In this camera mount the roll axis has no shaft. An arch carries half the camera frame and runs on three fixed rollers. Datum: the roll axis; angles from the crown.

- Rollers of 6 mm diameter: one at radius 68.6 at the crown, which carries the arch from below, and two at radius 80.5, at ±28°, which bear on it from outside.
- Roll ±22.5°, with hard stops just beyond.
- Side plates 1.5 mm thick, outer faces at x = ±62.5, each fixed by an M3 screw along x, 29 mm above the axis. Round the screw each plate has an upright mortise for a tab, 8 × 1.6 mm with round ends, opened to 3.2 mm diameter in the middle. The plates end no higher than 35.5 mm above the axis.
- A spacer rod to a second arch, held by an M2 screw 74.6 mm above the axis.
- A push rod's ball on an M2 screw at x = 39, 24 mm above the axis, with up to 23 N.
- Each side plate hangs 3.3 N on the arch in a hard landing, with the camera centred.
- In the arch's plane, the tilting camera and its tray need the space below 16 mm above the axis.
- 1,000 a year; low mass.

The rollers fix the track: a rim at R77.5 and a slot with its outer edge at R71.6, with a 5.9 mm rail between them. The slot is 6.6 mm wide, so the 6 mm roller touches only the rail. Its ends, centred at ±23°, are the hard stops. The rim keeps its true arc to about 50.5°, because the outer rollers reach 28 + 22.5° along it.

I rout the arch from 1.5 mm 7075-T6 sheet. Beside the rod's screw hole the rail alone would see 3.3 × 62 / 8.25 = 25 MPa, so the sheet can be this thin.

Each leg ends in a shoulder set back 1.5 mm, so the side plate lies flush with the arch. A split tab and a nut pocket in the shoulder take the M3 screw.

The right foot turns inward as a toe 5 mm deep that carries the ball. At its root, 23 N × 5 mm gives about 18 MPa of bending. Both feet end 21.5 mm above the axis, clear of the camera.

The part in CadQuery (millimetres):

```python
"""Rear arch, lying flat: the roll axis is the z axis, and heights above it, named _Z, run along y."""

from math import cos, radians, sin, sqrt
import cadquery as cq

M2_CLEAR = 2.2
M3_CLEAR = 3.2
LEAD_IN = 0.3
SHEET = 1.5
CORNER_R = 1
TAB_W = 6.8  # its corners stand 0.08 from the round ends of the mortise
TAB_L = 1.2  # ends 0.3 under the screw's head, so that the screw draws the shoulder home
NUT_WEB = 2.7  # from the shoulder to the nut; these screws are drawn to 0.3 N m, or 500 N, and the hooks bear 1200 N
NUT_POCKET = (5.6, 2.4)  # across the nut's flats, along the screw
POCKET_R = 0.6
SCREW_SLOT = 6
RIM_R = 77.5
SLOT_OUTER_R = 71.6
SLOT_INNER_R = 65
SLOT_HALF_ANGLE = 23  # the ends of the slot are the hard stops; the servo's full swing ends at 22.8 each way
ARCH_INNER_R = 62.3
FRAME_W = 125
HAUNCH_R = 12
FOOT_Z = 21.5
FOOT_X = 49.5
KNEE_ANGLE = 46  # from the crown, where the inner edge leaves its arc
KNEE_R = 10
FOOT_R = 2
STEP_Z = 36.3
JOINT_Z = 29
ROD_R = 74.6
LUG = (39, 24)  # lower ball of the push rod, on a toe of the rear arch; its link stays 35 from the camera's tilt axis, which lies 4 below the roll axis, and so outside a compact camera's sweep
LUG_ROOT = (47, 31.5)
LUG_INSTEP_X = 44
LUG_R = 2
SHOULDER_X = FRAME_W / 2 - SHEET


def from_crown(radius, angle):
    """A point of an arch, by its angle from the crown."""
    return radius * sin(radians(angle)), radius * cos(radians(angle))


ARCH_JOINTS = [cq.Location((side * SHOULDER_X, JOINT_Z, 0), (0, 0, 1), -side * 90) for side in (1, -1)]


def round_corners(body, radius, *corners):
    """Rounds the upright edges of the body that lie nearest to each (x, y)."""
    upright = body.edges("|Z")
    edges = [upright.edges(cq.selectors.NearestToPointSelector((x, y, SHEET / 2))).val() for x, y in corners]
    return body.newObject(edges).fillet(radius)


def both_sides(*corners):
    return [(side * x, y) for x, y in corners for side in (1, -1)]


def tab(shoulder):
    """A tab on a shoulder that lies along x, with lead-ins at its tip."""
    half = TAB_W / 2
    return (
        shoulder.polyline([
            (-half, 0),
            (half, 0),
            (half, TAB_L - LEAD_IN),
            (half - LEAD_IN, TAB_L),
            (-half + LEAD_IN, TAB_L),
            (-half, TAB_L - LEAD_IN),
        ])
        .close()
        .extrude(SHEET)
    )


def screw_slot(shoulder):
    """The slot that splits a tab."""
    length = SCREW_SLOT + TAB_L + 1
    return (
        shoulder.center(0, TAB_L + 1 - length / 2)
        .box(M3_CLEAR, length, SHEET, centered=(True, True, False))
        .edges("|Z")
        .fillet(CORNER_R)
    )


def nut_pocket(shoulder):
    """Crosses the screw slot and holds a nut by its flats; and the reliefs at the tab's roots, which go into the shoulder and leave the flanks whole."""
    pocket = (
        shoulder.center(0, -NUT_WEB - NUT_POCKET[1] / 2)
        .box(*NUT_POCKET, SHEET, centered=(True, True, False))
        .edges("|Z")
        .fillet(POCKET_R)
    )
    # the reliefs lie beside the nut, and leave it its whole seat
    nut_reliefs = (
        shoulder.center(0, -NUT_WEB - POCKET_R)
        .slot2D(NUT_POCKET[0] + POCKET_R, 2 * POCKET_R)
        .extrude(SHEET)
    )
    root_reliefs = (
        shoulder.pushPoints(both_sides((TAB_W / 2 + POCKET_R, TAB_L / 2)))
        .slot2D(TAB_L + 2 * POCKET_R, 2 * POCKET_R, 90)
        .extrude(SHEET)
    )
    return pocket.union(nut_reliefs).union(root_reliefs)


knee, outer = from_crown(ARCH_INNER_R, KNEE_ANGLE), FRAME_W / 2
haunch = (outer, sqrt(RIM_R**2 - outer**2))
leg = [(SHOULDER_X, FOOT_Z), (SHOULDER_X, STEP_Z), (outer, STEP_Z), haunch]
reach = LUG[1] - FOOT_Z  # of the toe round its hole
toe = [(LUG_INSTEP_X, LUG[1] + reach), (LUG[0] - reach, LUG[1] + reach), (LUG[0] - reach, FOOT_Z)]

plate = (
    cq.Workplane("XY")
    .moveTo(*knee)
    .polyline([LUG_ROOT, *toe, *leg], includeCurrent=True)
    .threePointArc((0, RIM_R), (-haunch[0], haunch[1]))
    .polyline([(-x, z) for x, z in [*leg[-2::-1], (FOOT_X, FOOT_Z), knee]], includeCurrent=True)
    .threePointArc((0, ARCH_INNER_R), knee)
    .close()
    .extrude(SHEET)
)
plate = round_corners(plate, HAUNCH_R, *both_sides(haunch))
plate = round_corners(plate, KNEE_R, *both_sides(knee), LUG_ROOT)
plate = round_corners(plate, CORNER_R, *both_sides((SHOULDER_X, STEP_Z)))
plate = round_corners(plate, FOOT_R, (-FOOT_X, FOOT_Z))
plate = round_corners(plate, LUG_R, *toe)

for joint in ARCH_JOINTS:
    shoulder = cq.Workplane(cq.Plane(joint))
    plate = plate.union(tab(shoulder)).cut(screw_slot(shoulder)).cut(nut_pocket(shoulder))

slot_outer = from_crown(SLOT_OUTER_R, SLOT_HALF_ANGLE)
slot_inner = from_crown(SLOT_INNER_R, SLOT_HALF_ANGLE)
track = (
    cq.Workplane("XY")
    .moveTo(-slot_outer[0], slot_outer[1])
    .threePointArc((0, SLOT_OUTER_R), slot_outer)
    .tangentArcPoint(slot_inner, relative=False)
    .threePointArc((0, SLOT_INNER_R), (-slot_inner[0], slot_inner[1]))
    .tangentArcPoint((-slot_outer[0], slot_outer[1]), relative=False)
    .close()
    .extrude(SHEET)
)
rod_holes = cq.Workplane("XY").pushPoints([LUG, (0, ROD_R)]).circle(M2_CLEAR / 2).extrude(SHEET)

result = plate.cut(track).cut(rod_holes)
```
